A 5.6 kg battery slides into a robot's trunk from behind and needs something to stand on.

What is fixed (datum: the battery's underside, y 0 midway between the screws, back positive):
- two upright plates with inner faces 120 mm apart, each with two 4.5 mm holes at y ±50, 4 mm below the datum;
- the battery, 118 mm wide, from y −65 to 70, held at its rear by its own screws;
- two 8 mm power leads that come in from the sides below and turn down at the centre, where their bend rises to 7 mm under the battery.

It must take the battery's weight five times over when the robot stumbles, and let the pack slide without catching. Thirty are needed a year, as light as is sensible.

The screws lie 4 mm below the battery, so a plate 8 mm thick puts them in the middle of its edge. It is milled from 6061 and spans the full 120 mm between the uprights, which it also ties together. Each side has two M4 threads, 13 mm deep.

Only the rim has to carry. A window of 80 × 94 mm takes out the middle, saves mass and leaves room for the leads' bend. Its corners have a 14 mm radius. What remains is 20 mm wide at the sides, enough for the threads, and 17 mm at front and back.

Five times the weight is 275 N. If the front and rear bars share it at mid-span, each sees 137 × 120 / 4 = 4.1 N m, or 23 MPa in a 17 × 8 mm section. The top is flat, with no screw heads, so the pack slides freely.

The model, in FreeCAD:

```python
"""Battery tray, drawn in place in the robot: the brief's datum lies at y = 15, z = 1076."""

import FreeCAD as App
import Part
from FreeCAD import Vector

SIDE_X = 60
SIDE_FRONT = -55
SIDE_BACK = 85
TRAY_TOP = 1076
TRAY = 8
TRAY_SCREWS = (-35, 65)


def rect(u0, u1, v0, v1, start, end, r=0):
    """An upright block between two heights, its vertical edges rounded."""
    block = Part.makeBox(u1 - u0, v1 - v0, end - start, Vector(u0, v0, start))
    if r:
        upright = [e for e in block.Edges if abs(e.tangentAt(e.FirstParameter).z) > 0.99]
        block = block.makeFillet(r, upright)
    return block


piece = rect(-SIDE_X, SIDE_X, SIDE_FRONT + 6, SIDE_BACK - 6, TRAY_TOP - TRAY, TRAY_TOP)
piece = piece.cut(rect(-40, 40, -32, 62, TRAY_TOP - TRAY, TRAY_TOP, 14))
for s in (1, -1):
    for y in TRAY_SCREWS:
        piece = piece.cut(Part.makeCylinder(4 / 2, 13, Vector(s * SIDE_X, y, TRAY_TOP - TRAY / 2), Vector(-s, 0, 0)))  # M4

result = piece
Part.show(result)
```
